Second shaft of a small track drive: take the motion from a worm, slow it 25 to 1, and pass it on at 3 to 1. The wheel turns at 320 rpm, with 0.12 N·m at worst and about 0.05 lasting, greased, in a closed case.

Heights are along the wheel's axis, from the middle of the track's belt. The brass worm has one right-hand start, module 0.6 and a pitch diameter of 7 mm; its axis crosses at right angles, 11 mm away, at height 23. The next gear has 36 teeth of module 0.6 with a profile shift of -0.3; its axis is 14.4 mm away, and its teeth lie from 27.5 to 31.7. The wheel runs on a fixed 3 mm steel pin, between bosses at 20.8 and 31.9.

Two drives go into each robot: 120,000 wheels a year.

Acetal runs well on brass and on a steel pin, so wheel, pinion and bearing can be one part with a plain 3.2 mm bore.

The ratios and centres give 25 teeth for the worm and a 12-tooth pinion. The pinion has a profile shift of +0.3, which matches the next gear and thickens its roots. At worst it carries 0.12/0.0036 = 33 N; over 4.2 mm of tooth that is about 44 MPa, and under 20 MPa in lasting duty.

The worm's lead angle is 4.9 degrees, so the wheel's teeth are helical by as much, to lie along its thread. Such teeth don't pull straight out of a mould. The pinion is moulded finished with a plain rim beside it, and the rim is then hobbed.

The toothed rim is 4 mm wide, centred on the worm. A ring-shaped hollow, 2.2 mm deep, thins the wheel's web so that it shrinks evenly. The part is 10.7 mm long, with 0.4 mm of end play.

The model, in build123d:

```python
"""Worm wheel."""

import functools
import math
from build123d import *

DRAFT = 0.5
FINE = 0.6
SHIFT = 0.3
BACKLASH = 0.07
WORM_WHEEL_TEETH = 25
PINION_TEETH = 12
WORM_PITCH_D = 7
WORM_HELIX = math.degrees(math.atan(FINE / WORM_PITCH_D))
GEAR_BORE = 3.2
GEAR_END = 31.7
WORM_WHEEL_Z = 21
WORM_WHEEL_W = 4
LOW = (Align.CENTER, Align.CENTER, Align.MIN)


def slope(degrees):
    return math.tan(math.radians(degrees))


def polar(r, degrees):
    return r * math.cos(math.radians(degrees)), r * math.sin(math.radians(degrees))


def circle(d):
    with BuildSketch() as outline:
        Circle(d / 2)
    return outline.sketch


def band(outer, inner):
    with BuildSketch() as outline:
        add(outer)
        add(inner, mode=Mode.SUBTRACT)
    return outline.sketch


def drafted(outline, root, tip, lean=DRAFT, edge=0):
    """Solids that have the outline at the height root and narrow toward the height tip, where their edge has the radius edge."""
    way, solids = (0, 0, math.copysign(1, tip - root)), []
    for face in outline.faces():
        with BuildPart() as prism:
            extrude(Pos(0, 0, root) * face, amount=abs(tip - root), dir=way)
            if lean:
                draft([f for f in prism.faces() if abs(f.normal_at().Z) < 0.5], Plane((0, 0, root), z_dir=way), lean)
            if edge:
                fillet(prism.faces().sort_by(Axis((0, 0, 0), way))[-1].edges(), edge)
        solids.append(prism.solid())
    return solids


def block(outline, root, tip, lean=DRAFT, mode=Mode.ADD, places=(Location(),), edge=0):
    """A feature: drafted walls, ribs or pockets."""
    with Locations(*places):
        add(drafted(outline, root, tip, lean, edge), mode=mode)


def boss(at, d, root, tip, lean=DRAFT, mode=Mode.ADD):
    """A feature: round bosses, d across at the height tip and wider toward root."""
    ends = (d / 2 + abs(tip - root) * slope(lean), d / 2)
    with Locations(*[(x, y, min(root, tip)) for x, y in at]):
        if lean:
            Cone(*(ends if tip > root else ends[::-1]), abs(tip - root), align=LOW, mode=mode)
        else:
            Cylinder(d / 2, abs(tip - root), align=LOW, mode=mode)


def hole(at, d, mouth, end, lean=0):
    boss(at, d, mouth, end, lean, Mode.SUBTRACT)


O = [(0, 0)]


def gear_plan(module, teeth, shift=0):
    """Involute teeth of 20 degrees with rounded roots, the first on +x."""
    pitch, involute = module * teeth / 2, lambda a: math.tan(a) - a
    base, root, tip = pitch * math.cos(math.radians(20)), pitch - (1.25 - shift) * module, pitch + (1 + shift) * module
    thick = module * (math.pi / 2 + 2 * shift * slope(20)) - BACKLASH
    half = lambda r: math.degrees(thick / 2 / pitch + involute(math.radians(20)) - involute(math.acos(min(base / r, 1))))
    blend = 0.38 * module
    foot = half(base) + math.degrees(blend / root)
    with BuildLine() as tooth:
        for side in (-1, 1):
            RadiusArc(polar(root, side * foot), polar(root + blend, side * half(base)), -side * blend * 1.05)
            Line(polar(root + blend, side * half(base)), polar(base, side * half(base)))
            ThreePointArc(*[polar(r, side * half(r)) for r in (base, (base + tip) / 2, tip)])
        Line(polar(tip, -half(tip)), polar(tip, half(tip)))
        Line(polar(root, foot), polar(root, 360 / teeth - foot))
    return Face(Wire([edge.rotate(Axis.Z, 360 * k / teeth) for k in range(teeth) for edge in tooth.edges()]))


@functools.cache
def make_worm_wheel():
    """Its teeth are helical, right-handed, at the worm's lead angle."""
    twist = math.degrees(WORM_WHEEL_W * slope(WORM_HELIX) / (FINE * WORM_WHEEL_TEETH / 2))
    teeth = Pos(0, 0, WORM_WHEEL_Z) * Rot(0, 0, -twist / 2) * gear_plan(FINE, WORM_WHEEL_TEETH)
    with BuildPart() as wheel:
        add(Solid.extrude_linear_with_rotation(teeth, (0, 0, WORM_WHEEL_Z), (0, 0, WORM_WHEEL_W), twist))
        block(gear_plan(FINE, PINION_TEETH, SHIFT), WORM_WHEEL_Z + WORM_WHEEL_W, GEAR_END, 0)
        block(band(circle(10.6), circle(6.2)), WORM_WHEEL_Z, WORM_WHEEL_Z + 2.2, 2, Mode.SUBTRACT)
        hole(O, GEAR_BORE, WORM_WHEEL_Z, GEAR_END)
    return wheel.part


result = make_worm_wheel()
```
